This part carries a vehicle's lift on the steel floor plate. Datum: vehicle centre, x right, y forward, in mm.

- Floor threads M5: x ±196, y -230, -70, 70, 170, 245.
- Four rails, 20 wide, 165 long: x ±150, centred at y 127 and -185, three M5 each at 60 pitch. Front and rear align. Load: 5.9 kN, rear down, front up.
- Bearing blocks: M8 at x ±47, y 216 and 248; M6 at x ±28.5, y 56.
- Arm brackets, screwed from below, M6: x ±133.75 and ±166.25, y 224 and 250. A steel bar above takes the screw's pull.
- Camera bracket M5: x ±15, y -63. Sensors M4: x -185, y 128, 156, 184, 212. Contactor M4: x 199, y -160 and -210.
- Keep free: 80 diameter at the centre; swinging motors beyond x ±62 within y ±42; battery behind y -238 within x ±122.
- 1,500 a year.

The base lies flat on the floor plate and the screw's pull passes above it, so it mainly has to hold everything in place. I use 10 mm plate of aluminium 6061-T6: about 5 kg, where steel would weigh over 14.

Rail alignment decides the machining. Two grooves, 2 mm deep and 20.2 wide, run the whole length and are milled in one set-up. Each rail is pushed against its groove's inner wall, so front and rear rails line up without measuring.

The outline is 420 x 532 mm, laser-cut with notches for both motors and the battery and an 80 mm eye. Beside the eye 18 mm of plate remains on each side; the floor beneath carries the load there. Ten millimetres also gives the M8 threads more than one diameter of depth. The arm brackets' screws are countersunk from below, because the underside must lie flat.

The model, in build123d:

```python
"""Lift base."""

from build123d import *

CLEAR = {3: 3.4, 4: 4.5, 5: 5.5, 6: 6.6, 8: 9}
VIEW_D = 80
LINK_X = 150
PLATE10, SKIM = 10, 0.5  # SKIM is milled off both faces of the lift's steel parts in the next line; this base keeps its full 10
EYE_T, LINK_T, BAR_T, SLIDE_T = (stock - 2 * SKIM for stock in (20, 12, 20, PLATE10))
LINK_GAP = EYE_T + 2.5
BASE_W = 420
BASE_FRONT = 262
RAIL_PITCH = 60
BLOCK_YS = (92, -220)
RAIL_YS = tuple(y + 35 for y in BLOCK_YS)
RAIL_W, RAIL_SUNK, RAIL_PLAY = 20, 2, 0.2
GROOVE_W = RAIL_W + RAIL_PLAY
GROOVE_X = LINK_X + RAIL_PLAY / 2
ARM_SCREW_YS = (224, 250)
TAIL_Y = 48
TAIL_L = 16
TAIL_SCREW_X = 28.5
THRUST_Y = 256
THRUST_L = 48
THRUST_SCREW_X = 47
THRUST_SCREW_Y = 16
SWITCH_X = -185
SWITCH_YS = (142, 198)
CAMERA_Y = -42
CONTACTOR = (199, -185)
UP = (0, 0, 1)
DOWN = (0, 0, -1)
RIGHT = (1, 0, 0)
SIDES = (1, -1)
UNDER = (Align.CENTER, Align.CENTER, Align.MAX)
CUT = Mode.SUBTRACT


def at(x, y, z, way=UP):
    """A place whose z points along way; if that is level, its y points up."""
    return Plane((x, y, z), RIGHT if abs(way[2]) == 1 else Vector(UP).cross(Vector(way)), way).location


def under(points, z=0):
    return [at(x, y, z, DOWN) for x, y in points]


def area(x0, x1, y0, y1, radius=0, mode=Mode.ADD):
    with Locations(((x0 + x1) / 2, (y0 + y1) / 2)):
        if radius:
            RectangleRounded(abs(x1 - x0), abs(y1 - y0), radius, mode=mode)
        else:
            Rectangle(abs(x1 - x0), abs(y1 - y0), mode=mode)


def circles(points, diameter, mode=CUT):
    with Locations(*points):
        Circle(diameter / 2, mode=mode)


def drilled(places, diameter, depth):
    with Locations(*places):
        Cylinder(diameter / 2, depth, align=UNDER, mode=CUT)


def countersunk(places, size, depth):
    """Seats for ISO 10642 heads."""
    drilled(places, CLEAR[size], depth)
    with Locations(*places):
        Cone(size / 2, 1.12 * size, 0.62 * size, align=UNDER, mode=CUT)


BASE_SCREWS = [(s * 196, y) for s in SIDES for y in (-230, -70, 70, 170, 245)]
CONTACTOR_EARS = [(CONTACTOR[0], CONTACTOR[1] + s * 25) for s in SIDES]
RAILS = [(s * LINK_X, y) for y in RAIL_YS for s in SIDES]
RAIL_SCREWS = [(x, y + k * RAIL_PITCH) for x, y in RAILS for k in (-1, 0, 1)]
TWINS = (LINK_GAP / 2, -LINK_GAP / 2 - LINK_T)
ARM_SCREWS = [(s * LINK_X + u + LINK_T / 2, y) for s in SIDES for u in TWINS for y in ARM_SCREW_YS]
THRUST_DOWELS = [(s * THRUST_SCREW_X, THRUST_Y - THRUST_L / 2) for s in SIDES]
THRUST_SCREWS = [(x, y + s * THRUST_SCREW_Y) for x, y in THRUST_DOWELS for s in SIDES]
TAIL_SCREWS = [(s * TAIL_SCREW_X, TAIL_Y + TAIL_L / 2) for s in SIDES]
CAMERA_FEET = [(s * 15, CAMERA_Y - 21) for s in SIDES]
SWITCH_SCREWS = [(SWITCH_X, y + s * 14) for y in SWITCH_YS for s in SIDES]

with BuildPart() as part:
    with BuildSketch():
        area(-BASE_W / 2, BASE_W / 2, -270, BASE_FRONT, 10)
        area(-123, 123, -300, -236, 6, CUT)  # the battery stands here
        for s in SIDES:
            area(s * 58, s * 300, -43, 43, 8, CUT)  # the drive motors swing here
        Circle(VIEW_D / 2, mode=CUT)
        circles(BASE_SCREWS, CLEAR[5])
        circles(RAIL_SCREWS + CAMERA_FEET, 5)
        circles(SWITCH_SCREWS + CONTACTOR_EARS, 4)
        circles(TAIL_SCREWS, 6)
        circles(THRUST_SCREWS, 8)
    extrude(amount=PLATE10)
    with Locations(*[(s * GROOVE_X, 0, PLATE10) for s in SIDES]):
        Box(GROOVE_W, 600, RAIL_SUNK, align=UNDER, mode=CUT)  # milled in one set-up; the four rails are pushed against the inner walls
    countersunk(under(ARM_SCREWS), 6, PLATE10)

result = part.part
```
